- Carries one swinging tool arm on a carousel and stops it at both ends of its 51° swing.
- Datum: the pivot axis. "Out" is away from the carousel's axis, 130 mm off; "down" is toward its base.
- Base: flat aluminium deck 46 mm down, 12 mm thick, free from 56 in to 16 out. Arms stand every 36°.
- Arm: hub 27.94 mm over its bushes, on a 9.98 mm pin held at both sides.
- At rest the arm's heel, 21 mm wide and 25 to 39 in, stands 34 down. Swung out, a flat 12 mm from the pivot axis must meet a stop.
- Heel load: detent 12.8 N m, plus a 200 N hand pull at 70 mm.
- After a crash, arm and clevis come off together, with tools reaching in from the deck's far side. Each is set individually at assembly.
- Coolant splash. 3,000 a year, without dies.

One block has to hold the pin and give both stops, so I cast it in sand and machine only the working faces. Ductile iron takes a crash better than grey iron. The mould parts at mid-width, with 1.2° draft each way.

- **Slot:** 28 mm wide, which leaves the hub 0.03 mm a side. The ears are 13 mm thick, with at least 6.4 mm of iron round the 10 mm bore.
- **Stops:** the slot's floor, 34 mm down, takes the heel. Its outer edge, 12 mm out, meets the arm's flat at 51°: 34 cos 51° − 12 sin 51° = 12 mm.
- **Heel load:** (12.8 + 14) N m / 0.031 m = 865 N on about 21 × 10 mm, or 4 MPa.
- **Foot:** 54 mm wide, leaving 7 mm to the next clevis at the inner end.
- **Fixing:** two M6 threads run 16 mm up into the ears from below, so the screws come out from the deck's far side. Two 6 mm dowels, 20 mm further in, are reamed with the base once the arm is set.

CAD program (FreeCAD, mm):

```python
"""Clevis."""

import math

import FreeCAD as App
import Part
from FreeCAD import Vector

PIVOT_Z = 96
DRAFT = 1.2
TAP_DRILL = {5: (4.2, 0.8), 6: (5, 1), 8: (6.8, 1.25), 10: (8.5, 1.5)}  # core hole and pitch
DECK = 50
PRESS_HOLE = 5.98
PIVOT_D = 10
HUB_R = 12
SLOT_W = 28
CLEVIS_W = 54
FOOT, FOOT_TOP, FOOT_END, LEDGE_END, FOOT_TAP = DECK - PIVOT_Z, -34, -36, -17, 16
FOOT_HOLES, FOOT_DOWELS = ([(-20, y), (20, y)] for y in (-6, -26))
FILLET_R = 4
UP, DOWN = Vector(0, 0, 1), Vector(0, 0, -1)


def side_outline(x):
    """The side outline at x, narrowed by the draft from the parting at x = 0."""
    inset = abs(x) * math.tan(math.radians(DRAFT))
    hub_r = HUB_R - inset
    heel = FOOT_END + inset
    top = FOOT_TOP + 2.2 - inset
    # the inside corner's radius grows as the outline narrows
    r = FILLET_R + inset
    cy, cz = -HUB_R - FILLET_R, FOOT_TOP + 2.2 + FILLET_R
    diagonal = r * math.sqrt(0.5)

    heel_bottom = Vector(x, heel, FOOT)
    front_bottom = Vector(x, hub_r, FOOT)
    hub_front = Vector(x, hub_r, 0)
    hub_top = Vector(x, 0, hub_r)
    hub_back = Vector(x, -hub_r, 0)
    fillet_start = Vector(x, -hub_r, cz)
    fillet_mid = Vector(x, cy + diagonal, cz - diagonal)
    fillet_end = Vector(x, cy, top)
    heel_top = Vector(x, heel, top)
    return Part.Wire([
        Part.LineSegment(heel_bottom, front_bottom).toShape(),
        Part.LineSegment(front_bottom, hub_front).toShape(),
        Part.Arc(hub_front, hub_top, hub_back).toShape(),
        Part.LineSegment(hub_back, fillet_start).toShape(),
        Part.Arc(fillet_start, fillet_mid, fillet_end).toShape(),
        Part.LineSegment(fillet_end, heel_top).toShape(),
        Part.LineSegment(heel_top, heel_bottom).toShape(),
    ])


def drill(piece, spots, z, way, d, depth):
    """Holes in the piece, from the spots at height z along the vector way."""
    for x, y in spots:
        piece = piece.cut(Part.makeCylinder(d / 2, depth, Vector(x, y, z), way))
    return piece


def tap(piece, spots, z, way, d, depth):
    """Blind threads, over their core holes."""
    core, pitch = TAP_DRILL[d]
    piece = drill(piece, spots, z, way, d, depth)
    return drill(piece, spots, z, way, core, depth + 3 * pitch)


def clevis_casting():
    return Part.makeLoft([side_outline(x) for x in (-CLEVIS_W / 2, 0, CLEVIS_W / 2)], True, True)


clevis = clevis_casting()
clevis = clevis.cut(Part.makeBox(2 * CLEVIS_W, LEDGE_END + 50, 5, Vector(-CLEVIS_W, -50, FOOT_TOP)))  # the arm's heel stops here
clevis = clevis.cut(Part.makeBox(SLOT_W, 100, 60, Vector(-SLOT_W / 2, -50, FOOT_TOP)))  # its outer edge ends the swing
clevis = clevis.removeSplitter()
clevis = drill(clevis, FOOT_DOWELS, FOOT_TOP, DOWN, PRESS_HOLE, FOOT_TOP - FOOT)
clevis = tap(clevis, FOOT_HOLES, FOOT, UP, 6, FOOT_TAP)
clevis = drill(clevis, [(-CLEVIS_W, 0)], 0, Vector(1, 0, 0), PIVOT_D, 2 * CLEVIS_W)

result = clevis.removeSplitter()
Part.show(result)
```
